Please draw the cover that closes the gear space of a slew drive and passes the load from the turning ring to the panel frame. Take the ring's front face as zero.

The ring has a recess 548 wide and 4.5 deep, 36 M20 threads on 584.2 mm, and one M10 thread on the same circle, midway between two of them, to hold the cover until the frame is bolted on. The frame's flange covers 526 to 618 mm, at most 20 mm up. The cover carries two rubber seals with dovetailed feet 3 deep, for a 4 mm mouth. The outer foot sits in the rim from height 5.5 to 9.5, the inner one in the bore from 0.5 to 4.5. The fixed housing's rim begins at radius 324, and a fixed ring 522.5 across stands inside, up to height -2.

The frame's bolts clamp through it and in a gust carry up to 105.8 kN m about the ring's axis, or 203 kN m of tilting. It stands in rain. Quantity: 1,200 a year.

Clamped between frame and ring, the plate is mostly in compression, so plain C45 is enough. I turn it from a rolled ring, drill it and paint it. Both clamped faces and the spigot are masked and stay bare: paint would creep under the bolts' load and slacken them, and the spigot has only 0.075 mm of room a side.

It is 14 mm thick. That leaves 4.5 mm above the mouth of the outer seal's groove, and 3.5 under the M10 screw's head, which is sunk below the frame's face. The plate runs from 525.5 to 618 mm, like the flange it meets. A spigot 4 high enters the ring's recess with 0.15 of play and is turned in one holding with the face beside it.

The bolt holes are 22 mm for M20. The seal grooves are 4 deep with sloping walls that lock the feet in. A deeper outer groove would soon break into the bolt holes, since only 1.9 mm of metal is left between them.

CAD program (FreeCAD, mm):

```python
"""Top plate. Heights count from the housing's mounting face; the ring's front face, the brief's zero, is at PLATE_Z = 122.5."""

import math
import FreeCAD as App
import Part
from FreeCAD import Vector

THICKNESS = 136.5
BOLTS = 36
OUTPUT_BOLT_R, BOLT_CLEAR_D = 584.2 / 2, 22
CLEAR_D, SINK_D, SINK = {10: 11, 12: 13}, {10: 17, 12: 19}, {10: 10.5, 12: 13}  # holes for socket screws
EDGE, BREAK = 1, 0.5  # chamfers; the break on other cut edges that a hand meets
HUB_H = 54.5
RING_W = 66
RACE_R = 525.5 / 2
GEAR_Z = HUB_H + 2
PLATE_Z = GEAR_Z + RING_W
PLATE_R = 309
PLATE_SCREW_ANGLE = 95
RECESS_R = 274
RING_SPIGOT = 4
SPIGOT_PLAY = 0.15
GROOVE_Z, INNER_GROOVE_Z, GROOVE_W, GROOVE_DEEP, FOOT = 128, 123, 4, 4, 3
DOVETAIL = 0.2  # slope of the grooves' walls, which lock the seals' feet in
BOLT_ANGLES = [360 * k / BOLTS for k in range(BOLTS)]


def polar(r, angle):
    return r * math.cos(math.radians(angle)), r * math.sin(math.radians(angle))


def circle_of(r, angles, z):
    return [Vector(*polar(r, a), z) for a in angles]


def drill(d, deep, top):
    return Part.makeCylinder(d / 2, deep, top - Vector(0, 0, deep))


def counterbore(d, deep, top):
    return [drill(CLEAR_D[d], deep, top), drill(SINK_D[d], SINK[d], top), break_mouth(SINK_D[d], top)]


def break_mouth(d, top):
    return Part.makeCone(d / 2, d / 2 + BREAK, BREAK, top - Vector(0, 0, BREAK))


def seal_groove(r, z, way):
    """A dovetail that opens outward (1) or inward (-1)."""
    wall = [(-GROOVE_DEEP, DOVETAIL * FOOT), (-FOOT, DOVETAIL * FOOT), (0, 0), (EDGE, 0)]
    return [(r + way * out, z - flare) for out, flare in wall] + [(r + way * out, z + GROOVE_W + flare) for out, flare in wall[::-1]]


def turned(points):
    corners = [Vector(r, 0, z) for r, z in points]
    face = Part.Face(Part.makePolygon(corners + corners[:1]))
    return face.revolve(Vector(0, 0, 0), Vector(0, 0, 1), 360)


spigot = RECESS_R - SPIGOT_PLAY / 2
spigot_z = PLATE_Z - RING_SPIGOT
plate = turned([
    (RACE_R + EDGE, spigot_z),
    (spigot - EDGE, spigot_z),
    (spigot, spigot_z + EDGE),
    (spigot, PLATE_Z),
    (PLATE_R, PLATE_Z),
    (PLATE_R, THICKNESS - EDGE),
    (PLATE_R - EDGE, THICKNESS),
    (RACE_R + EDGE, THICKNESS),
    (RACE_R, THICKNESS - EDGE),
    (RACE_R, spigot_z + EDGE),
])
plate = plate.cut(turned(seal_groove(PLATE_R, GROOVE_Z, 1)))
plate = plate.cut(turned(seal_groove(RACE_R, INNER_GROOVE_Z, -1)))

holes = []
for top in circle_of(OUTPUT_BOLT_R, BOLT_ANGLES, THICKNESS):
    holes += [drill(BOLT_CLEAR_D, THICKNESS - PLATE_Z, top), break_mouth(BOLT_CLEAR_D, top)]
for top in circle_of(OUTPUT_BOLT_R, [PLATE_SCREW_ANGLE], THICKNESS):
    holes += counterbore(10, THICKNESS - PLATE_Z, top)

result = plate.cut(holes).removeSplitter()
Part.show(result)
```
